In a rope hoist, a planetary reducer of 120 mm diameter has to be held inside the frame so that the drum on its shaft sits near the middle. The frame's side plate is 8 mm steel with a 138 mm hole and six M6 threads on a 152 mm circle; the reducer's mounting face belongs 87 mm inside that plate's outer face, with a 90 mm pilot and four M8 threads on a 108 mm circle, and it is put in from outside. The drum begins 16 mm beyond that face, and a fixed plastic sleeve round the drum needs a seat of about 136 mm diameter here, with two M5 screws, one on top and one at the rear, away from the rope's pull. The rope pulls across the drum up to 149 mm inside the plate's outer face, with 2 kN, or with 6.2 kN and 465 N m of torque in a snag; 150 a year.

The reducer goes in from outside and is screwed on from the drum's side, so the housing is a cup: a flange on the plate, a tube round the reducer, and a floor that it bolts to.

Its diameters leave little choice. The bore is 122 mm, for the 120 mm reducer, and the outside 138 mm, less 0.15 to enter the plate. Beyond the plate it steps down by 2 mm to seat the sleeve. In a snag, 6.2 kN × 149 mm = 0.92 kN m gives only 11 MPa in that tube, so aluminium will do and saves weight.

The floor is 12 mm thick, enough for the M5 threads in its rim, and stops 4 mm short of the drum. The flange's six M6 screws hold the torque by friction: 465 N m at 76 mm radius is 6.1 kN, against about 8 kN at 9 kN a screw.

It is turned from heavy tube, then drilled and tapped.

The model, in FreeCAD:

```python
"""Reducer housing. z = 0 is the face that the reducer is bolted to; the flange lies below."""

import FreeCAD as App
import Part
from FreeCAD import Vector
from math import cos, radians, sin

PITCH = {3: 0.5, 4: 0.7, 5: 0.8, 6: 1, 8: 1.25, 10: 1.5, 12: 1.75, 16: 2, 20: 2.5}
CLEAR = {3: 3.4, 4: 4.5, 5: 5.5, 6: 6.6, 8: 9, 10: 11, 12: 13.5, 16: 17.5, 20: 22}
PILOT_FIT = 0.15
HOIST_HALF = 135
REDUCER_Y = -48
REDUCER_PILOT = (90, 8)
REDUCER_PCD = 108
HOUSING_D, HOUSING_BORE, HOUSING_FLOOR, HOUSING_FLANGE, HOUSING_PCD = 138, 122, 12, (166, 12), 152
BAFFLE_SCREWS = (0, -90)
BAFFLE_THREAD = 11


def section(corners):
    """Half of a round piece, as (radius, z); a third number chamfers that corner."""
    places = [Vector(c[0], 0, c[1]) for c in corners]
    points = []
    for i, c in enumerate(corners):
        at = places[i]
        if len(c) > 2:
            for neighbour in (places[i - 1], places[(i + 1) % len(places)]):
                points.append(at + (neighbour - at).normalize() * c[2])
        else:
            points.append(at)
    return Part.Face(Part.makePolygon(points + points[:1]))


def polar(radius, angle):
    return radius * cos(radians(angle)), radius * sin(radians(angle))


def tapped(d, depth, at, way):
    """A blind thread, and its core hole beyond."""
    start = at + way  # 1 mm outside the surface
    return [
        Part.makeCylinder(d / 2, depth + 1, start, -way),
        Part.makeCylinder((d - PITCH[d]) / 2, depth + 4 * PITCH[d] + 1, start, -way),
    ]


def baffle_screw_places(d):
    """Where the plastic sleeve's screws cross that diameter, from the reducer's face, with x forward and y down."""
    return [(Vector(*polar(d / 2, a - 90), HOUSING_FLOOR / 2), Vector(*polar(1, a - 90), 0)) for a in BAFFLE_SCREWS]


tube, bore, pilot, flange = (HOUSING_D - PILOT_FIT) / 2, HOUSING_BORE / 2, REDUCER_PILOT[0] / 2, HOUSING_FLANGE[0] / 2
face = -HOIST_HALF - REDUCER_Y
end = face - HOUSING_FLANGE[1]
p = section([(bore, end, 1), (flange, end, 1), (flange, face), (tube, face), (tube, face + 12), (tube - 1, face + 14), (tube - 1, HOUSING_FLOOR, 1), (pilot, HOUSING_FLOOR, 0.5), (pilot, 0, 0.5), (bore, 0)]).revolve(Vector(0, 0, 0), Vector(0, 0, 1), 360)

holes = []
for i in range(4):
    holes.append(Part.makeCylinder(CLEAR[8] / 2, HOUSING_FLOOR + 2, Vector(*polar(REDUCER_PCD / 2, 45 + 90 * i), -1)))
for i in range(6):
    holes.append(Part.makeCylinder(CLEAR[6] / 2, HOUSING_FLANGE[1] + 2, Vector(*polar(HOUSING_PCD / 2, 60 * i), end - 1)))
for at, way in baffle_screw_places(2 * tube - 2):
    holes += tapped(5, BAFFLE_THREAD, at, way)
for hole in holes:
    p = p.cut(hole)

result = p
Part.show(result)
```
